The base of a press tending arm has a window at the rear, closed by a steel plate that carries the cable socket. The joint between them must keep out oil mist and splashes.

- Window in the casting: 196 × 125 mm, corner radius 8, in a milled face.
- Plate: 230 × 159 mm, corner radius 5, 4.76 mm thick, centred on the window.
- Six M5 screws, measured from the window's centre: 0 and ±107 mm across, ±71.5 mm up and down.
- The plate may end 0.5 to 1.5 mm off the casting.
- The plate comes off for service, and the seal must stay in one piece.
- Protection IP54, in oily air.
- 1500 a year.

Oil mist rules out a rubber that swells in oil, so I take NBR. Both faces are flat, and a flat gasket die-cut from 1 mm sheet needs no groove in either of them. Tightened to 0.8 mm it is squeezed by a fifth, and the plate then stands within its allowed gap.

The outline follows the plate and the opening follows the window, which leaves a band 17 mm wide all round. The six screw holes are 5.5 mm and lie inside that band. About 6 mm of rubber remains between the two middle holes and the window, 13 mm at the four corner holes, and 5 mm to the outside, so the gasket holds together when the plate is lifted off. One closed frame has no joints at the corners to leak.

The part in FreeCAD (millimetres):

```python
"""Connector gasket, in the place where it sits on the base.

The origin is on the base's middle axis, at the underside of its foot; x points to the front and z up.
The casting's milled face lies at x = -165, and the window's centre at y = 0, z = 102.5.
"""

import FreeCAD as App
import Part
from FreeCAD import Vector

CLEARANCE = {3: 3.4, 4: 4.5, 5: 5.5, 6: 6.6, 8: 9, 10: 11, 16: 18}


def grid(us, vs):
    return [(u, v) for u in us for v in vs]


GASKET_T = 1
FOOT_T = 20
BOX_X = -165
BOX_Y = 118
BOX_Z = 184
WINDOW_Y = 98
WINDOW_Z = (40, 165)
PLATE_SCREWS = grid((-107, 0, 107), (31, 174))
PLATE_OUTLINE = (3 - BOX_Y, BOX_Y - 3, FOOT_T + 3, BOX_Z - 2, 5)


def rounded_plate(y0, y1, z0, z1, r):
    """A plate of the gasket's thickness behind the milled face, with its four corners rounded."""
    plate = Part.makeBox(GASKET_T, y1 - y0, z1 - z0, Vector(BOX_X - GASKET_T, y0, z0))
    middle = BOX_X - GASKET_T / 2
    return plate.makeFillet(r, [e for e in plate.Edges if abs(e.CenterOfMass.x - middle) < 1e-6])


gasket = rounded_plate(*PLATE_OUTLINE)
window = rounded_plate(-WINDOW_Y, WINDOW_Y, *WINDOW_Z, 8)
holes = [Part.makeCylinder(CLEARANCE[5] / 2, GASKET_T, Vector(BOX_X - GASKET_T, y, z), Vector(1, 0, 0))
         for y, z in PLATE_SCREWS]
gasket = gasket.cut([window] + holes)

result = gasket
Part.show(result)
```
